This is the rigid road wheel of a 2 kg indoor robot. Take its mid-plane as datum, with the gearbox on the negative side.

The plastic axle ends at -1 mm. Its last 5.8 mm are 7.7 mm round with two flats 6 mm apart, tapering by 0.6° a side toward the end, and its end has a pilot hole for a 2.6 mm screw with a 4.9 mm head, driven from outside. The gearbox's bearing housing comes as near as -7.7 mm. The wheel well leaves room from -9.3 to +10.5 mm.

A soft tyre, 60 mm outside and 16 mm wide, will be moulded directly onto the rim and must not creep off sideways. Expect 10 N of load, a peak torque of 0.25 N m, grit and damp floors. We build 100,000 a year.

A stiff part under a soft overmoulded tyre suits injection-moulded ABS. The rim is 52.6 mm across, which leaves 3.7 mm for the tyre, and is as wide as the tyre at 16 mm. A rib round its middle, 0.9 mm high and 2 mm wide, stops the tyre from walking off under side loads.

A 2 mm web lies in the mid-plane, so the mould parts there and both halves pull straight. Six ribs on each side, 1.3 mm thick, tie hub to rim without thick sections that would sink.

The hub's socket tapers like the axle and has flats 6.1 mm apart at its mouth, so the torque goes through the flats and not through the screw. The screw clamps the web against the axle's end. The hub stops at -6.6 mm, 1.1 mm short of the bearing housing. On the outside, a 7 mm recess takes the screw's head.

The model, in CadQuery:

```python
"""Wheel."""

import math
import cadquery as cq

WALL = 2
COVE, RIB_COVE = WALL / 2, 0.6  # inside corners between web, rim and hub, and at the ribs' roots and the recess's floor
DRAFT = 1
SKIN_DRAFT = 0.6  # ribs and socket taper by this
CLEAR_D = 2.9
WHEEL_W = 16
RIM_D = 52.6
BUSH_D = 8
KEY_L, KEY_FLATS = 6, 6
RIB_TOP = 5.5


def tan(degrees):
    return math.tan(math.radians(degrees))


def axle_key(play=0):
    r, y = (BUSH_D - 0.3 + play) / 2, (KEY_FLATS + play) / 2
    x = math.sqrt(r**2 - y**2)
    return (
        cq.Workplane("XY", origin=(0, 0, -1 - KEY_L))
        .moveTo(-x, -y)
        .lineTo(x, -y)
        .threePointArc((r, 0), (x, y))
        .lineTo(-x, y)
        .threePointArc((-r, 0), (-x, -y))
        .close()
    )


def rim_section():
    """The outside of the wheel's rim, with the rib that keys the tyre."""
    edge = RIM_D / 2 - WHEEL_W / 2 * tan(DRAFT)
    half = [(edge, WHEEL_W / 2), (RIM_D / 2, 1), (RIM_D / 2 + 0.9, 1)]
    return half + [(r, -z) for r, z in half[::-1]]


def web_corner(r_min, r_max):
    """Picks the circles in the web's two faces with a radius in this range."""
    return lambda edge: abs(abs(edge.Center().z) - 1) < 1e-4 and r_min < edge.radius() < r_max


def at_rib_root(edge):
    """Whether a rib meets the web, the rim or the hub at this edge."""
    middle = edge.Center()
    r, z = math.hypot(middle.x, middle.y), abs(middle.z)
    turn = (math.degrees(math.atan2(middle.y, middle.x)) + 30) % 60 - 30  # from the nearest rib
    beside_rib = 4 < r < RIM_D / 2 - WALL + 0.15 and r * abs(math.sin(math.radians(turn))) < 0.7
    long_top_edge = z > RIB_TOP - 0.01 and edge.Length() > 2
    return beside_rib and z < RIB_TOP + 0.01 and not long_top_edge


def make_wheel():
    inner = RIM_D / 2 - WALL
    hub_h = KEY_L - 0.4
    profile = [
        (0, RIB_TOP),
        (10.4 / 2 - (RIB_TOP - 1) * tan(DRAFT), RIB_TOP),
        (10.4 / 2, 1),
        (inner, 1),
        (inner + 0.15, WHEEL_W / 2),
        *rim_section(),
        (inner + 0.15, -WHEEL_W / 2),
        (inner, -1),
        (11.6 / 2, -1),
        (11.6 / 2 - hub_h * tan(DRAFT), -1 - hub_h),
        (0, -1 - hub_h),
    ]
    wheel = cq.Workplane("XZ").polyline(profile).close().revolve(360, (0, 0, 0), (0, 1, 0))
    wheel = wheel.edges("%CIRCLE").filter(web_corner(5, inner + 0.1)).fillet(COVE)
    wheel = wheel.edges("%CIRCLE").filter(web_corner(RIM_D / 2 - 0.1, RIM_D / 2 + 0.1)).fillet(0.4)

    spokes = (
        cq.Workplane("XY", origin=(0, 0, 1))
        .polarArray(inner / 2 + 2.7, 0, 360, 6)
        .rect(inner - 3.5, 1.3)
        .extrude(RIB_TOP - 1, taper=SKIN_DRAFT)
    )
    wheel = wheel.union(spokes).union(spokes.mirror("XY"))
    wheel = wheel.edges().filter(at_rib_root).fillet(RIB_COVE)

    # The socket has its true size at the open end
    socket = axle_key(0.1).extrude(KEY_L, taper=SKIN_DRAFT)
    recess = (
        cq.Workplane("XY", origin=(0, 0, 6))
        .workplane(invert=True)
        .circle(7 / 2)
        .extrude(5, taper=DRAFT)
        .faces("<Z")
        .edges()
        .fillet(RIB_COVE)
    )
    bore = cq.Workplane("XY").circle(CLEAR_D / 2).extrude(1, both=True)
    return wheel.cut(socket).cut(recess).cut(bore)


result = make_wheel()
```
